A servo motor's optical encoder is built on this piece, which bolts to the brake housing. Heights run backwards from the housing's face; angles are about the axis.

- Housing: 60 mm bore; M4 threads at radius 46 mm, at 37° and every 90° on; a 3 mm dowel at radius 40 mm and 45°, standing out 4 mm.
- Two bearings, 10 × 19 × 5 mm, from 0 to 10.3 mm, to be held without play. A 26 mm shaft head turns in front, up to −4 mm.
- A code disc 39 mm across at 14.5 mm, lit by an 8 mm lamp, 9.6 mm long, at radius 17.5 mm and 180°.
- A circuit board with its underside at 18 mm, on M2.5 screws at radius 30.5 mm, at 30°, 150° and 270°.
- A cover with a 73.3 mm bore and M3 screws at radius 46 mm, at 53° and every 90° on. It must come off by hand.
- Both joints keep out water to IP67.
- Need: 3,000 a year.

Bearings, lamp and board must keep their places to each other, so one casting carries them all. A380, die-cast, gives the hub, posts and lamp boss in one shot. Both sides are then turned, and the holes drilled and tapped.

The body is 8.5 mm thick at its rim, where the cover seats, with a thinner web round the hub. The bearing bore is 19.04 mm, which leaves a film for the adhesive, and ends on a shoulder with a 16.5 mm opening. The hub stops at −3 mm, 1 mm clear of the turning head.

Three posts rise to 18 mm for the board. The lamp sits 3 mm deep in its boss, with its end 0.9 mm below the disc.

A spigot on each side has an O-ring groove for 2 mm cord. The front one is 1.5 mm deep. The rear one is 1.65 mm, a lighter squeeze, so that the cover can be pulled off by hand.

The part in CadQuery (millimetres):

```python
"""Encoder base."""

import math
import cadquery as cq

BASE_Z = 229.5
CAP_Z = 238
STOCK = 0.6
PLAY, BOND = 0.08, 0.04  # on the diameter of a spigot, and of a bonded seat
LEAD_IN = 0.5
GROOVE_W, GROOVE_DEEP = 2.65, 1.5  # squeezes the cord by a quarter
TAP_DRILL = {2.5: 2.05, 3: 2.5, 4: 3.3, 5: 4.2, 8: 6.8}
CLEAR = {2.5: 2.9, 3: 3.4, 4: 4.5, 5: 5.5, 8: 9}
DRILL_POINT = 140
SMALL_BEARING = (10, 19, 5)
ENC_SIDE, ENC_DIAGONAL, ENC_SCREW_R = 82, 102, 46
BASE_ANGLES, CAP_ANGLES = (37, 127, 217, 307), (53, 143, 233, 323)
BASE_T, BASE_WEB = CAP_Z - BASE_Z, 3.5
CAP_GROOVE_DEEP = 1.65  # a lighter squeeze, greased, so that the cover comes off by hand
BASE_SPIGOT_D, CAP_SPIGOT_D, ENC_SPIGOT_L = 60, 70 + 2 * CAP_GROOVE_DEEP, 5.5
DOWEL_D = 3
DOWEL_R = 40
DOWEL_ANGLE = 45
BASE_SHOULDER_D, BASE_HUB_FROM = 16.5, -3
POST_R, POST_ANGLES, POST_Z = 30.5, (30, 150, 270), 18
TRACK_R = 17.5
LAMP_ANGLE = 180
LAMP_D = 8
LAMP_Z = 4


def polar(radius, angle):
    return radius * math.cos(math.radians(angle)), radius * math.sin(math.radians(angle))


def on_circle(radius, angles):
    return [polar(radius, a) for a in angles]


def half_section(points):
    return cq.Workplane("XZ").polyline(points).close()


def outside_of(profile, radius):
    """What turning along a profile takes off, out to a radius."""
    first, last = profile[0], profile[-1]
    before = first[1] + math.copysign(2, first[1] - last[1])
    return half_section([(first[0], before), *profile, (radius, last[1]), (radius, before)]).revolve()


def inside_of(profile):
    """What boring along a profile takes out, in to the axis."""
    first, last = profile[0], profile[-1]
    before = first[1] + math.copysign(2, first[1] - last[1])
    return half_section([(first[0], before), *profile, (0, last[1]), (0, before)]).revolve()


def level(z):
    """A workplane at a height, looking along +Z."""
    return cq.Workplane("XY", origin=(0, 0, z))


def clipped_square(side, diagonal, radius):
    return (
        cq.Sketch()
        .rect(side, side)
        .circle(diagonal / 2, mode="i")
        .reset()
        .vertices()
        .fillet(radius)
        .reset()
    )


def point_length(d):
    return d / 2 / math.tan(math.radians(DRILL_POINT / 2))


def tapped(size, hole_deep, tap_deep):
    """A blind tapped hole, down from z = 0."""
    r = TAP_DRILL[size] / 2
    return half_section([
        (0, 0), (size / 2, 0), (size / 2, -tap_deep), (r, -tap_deep),
        (r, -hole_deep), (0, -hole_deep - point_length(2 * r)),
    ]).revolve()


def spigot_profile(d, root, way, length, start, end):
    """End face from one radius, spigot, and the seat at its root out to another."""
    r, tip = (d - PLAY) / 2, root + way * length
    return [(start, tip), (r - LEAD_IN, tip), (r, tip - way * LEAD_IN), (r, root), (end, root)]


def groove_z(root, way, length):
    """The middle of a spigot's O-ring groove."""
    return root + way * (length / 2 - 0.2)


def band(inside, outside, start, end):
    """A plain ring between two radii."""
    return half_section([(inside, start), (outside, start), (outside, end), (inside, end)]).revolve()


def o_ring_groove(d, z, deep=GROOVE_DEEP):
    return band(d / 2 - deep, d / 2 + 1, z - GROOVE_W / 2, z + GROOVE_W / 2)


def mouth(d, z, way, lead_in=(LEAD_IN, LEAD_IN)):
    """The chamfered start of a bore that runs from z along way."""
    return [(d / 2 + lead_in[0], z), (d / 2, z + way * lead_in[1])]


DOWEL_AT = polar(DOWEL_R, DOWEL_ANGLE)
BASE_FRONT = spigot_profile(BASE_SPIGOT_D, 0, -1, ENC_SPIGOT_L, 24, ENC_DIAGONAL / 2 + 2)
BASE_BACK = [(25, POST_Z), (35, POST_Z), *spigot_profile(CAP_SPIGOT_D, BASE_T, 1, ENC_SPIGOT_L, 35, ENC_DIAGONAL / 2 + 2)]
BASE_HUB_TO = 2 * SMALL_BEARING[2] + 0.5
BASE_BORE = [
    *mouth(SMALL_BEARING[1] + BOND, BASE_HUB_TO, -1),
    ((SMALL_BEARING[1] + BOND) / 2, 0),
    (BASE_SHOULDER_D / 2, 0),
    (BASE_SHOULDER_D / 2, BASE_HUB_FROM - 1),
]
BASE_GROOVE_Z, CAP_GROOVE_Z = groove_z(0, -1, ENC_SPIGOT_L), groove_z(BASE_T, 1, ENC_SPIGOT_L)
LAMP_AT, LAMP_BOSS_Z = polar(TRACK_R, LAMP_ANGLE), 7
POST_HOLE_DEEP, POST_TAP_DEEP, DOWEL_HOLE_D = 7, 5.5, DOWEL_D + 0.1


def base_casting():
    front, rear = -STOCK, BASE_T + STOCK
    front_end, rear_end = -ENC_SPIGOT_L - STOCK, BASE_T + ENC_SPIGOT_L
    flange = (
        level(front)
        .placeSketch(clipped_square(ENC_SIDE + 0.2, ENC_DIAGONAL + 0.2, 2))
        .extrude(rear - front, taper=1.5)
    )
    # spigots, bearing hub, posts for the board and boss for the lamp
    spigots = half_section([
        (0, BASE_HUB_FROM), (12.5, BASE_HUB_FROM), (12.8, front), (26, front), (26.3, front_end),
        (BASE_SPIGOT_D / 2 + STOCK, front_end),
        (BASE_SPIGOT_D / 2 + STOCK + 0.2, front),
        (CAP_SPIGOT_D / 2 + STOCK + 0.2, rear - 1),
        (CAP_SPIGOT_D / 2 + STOCK, rear_end), (0, rear_end),
    ]).revolve()
    hollow = (
        cq.Sketch()
        .polygon([
            (0, rear_end), (32.7, rear_end), (32.3, BASE_WEB), (13, BASE_WEB), (12.7, BASE_HUB_TO),
            (SMALL_BEARING[1] / 2 - 0.4, BASE_HUB_TO),
            (SMALL_BEARING[1] / 2 - 0.8, STOCK), (0, STOCK), (0, rear_end),
        ])
        .vertices(cq.selectors.BoxSelector((12, BASE_WEB - 0.1, -1), (33, BASE_WEB + 0.1, 1)))
        .fillet(1.5)
        .reset()
    )
    posts = (
        level(BASE_WEB)
        .pushPoints(on_circle(POST_R, POST_ANGLES))
        .circle(7.4 / 2)
        .extrude(POST_Z + STOCK - BASE_WEB, taper=1.5)
    )
    lamp_boss = (
        level(BASE_WEB)
        .pushPoints([LAMP_AT])
        .circle((LAMP_D + 4) / 2)
        .extrude(LAMP_BOSS_Z - BASE_WEB, taper=3)
    )
    return (
        flange.union(spigots)
        .cut(cq.Workplane("XZ").placeSketch(hollow).revolve())
        .union(posts)
        .union(lamp_boss)
    )


base = (
    base_casting()
    .cut(outside_of(BASE_FRONT, 56))
    .cut(outside_of(BASE_BACK, 56))
    .cut(inside_of(BASE_BORE))
    .cut(o_ring_groove(BASE_SPIGOT_D, BASE_GROOVE_Z))
    .cut(o_ring_groove(CAP_SPIGOT_D, CAP_GROOVE_Z, CAP_GROOVE_DEEP))
)

base = (
    base.copyWorkplane(level(BASE_T))
    .pushPoints(on_circle(ENC_SCREW_R, BASE_ANGLES))
    .hole(CLEAR[4])
    .pushPoints(on_circle(ENC_SCREW_R, CAP_ANGLES))
    .hole(3)  # M3
    .pushPoints([DOWEL_AT])
    .hole(DOWEL_HOLE_D)
)

post_hole = tapped(2.5, POST_HOLE_DEEP, POST_TAP_DEEP)
for x, y in on_circle(POST_R, POST_ANGLES):
    base = base.cut(post_hole.translate((x, y, POST_Z)))

base = base.cut(level(LAMP_Z).pushPoints([LAMP_AT]).circle(LAMP_D / 2).extrude(LAMP_BOSS_Z))

result = base
```
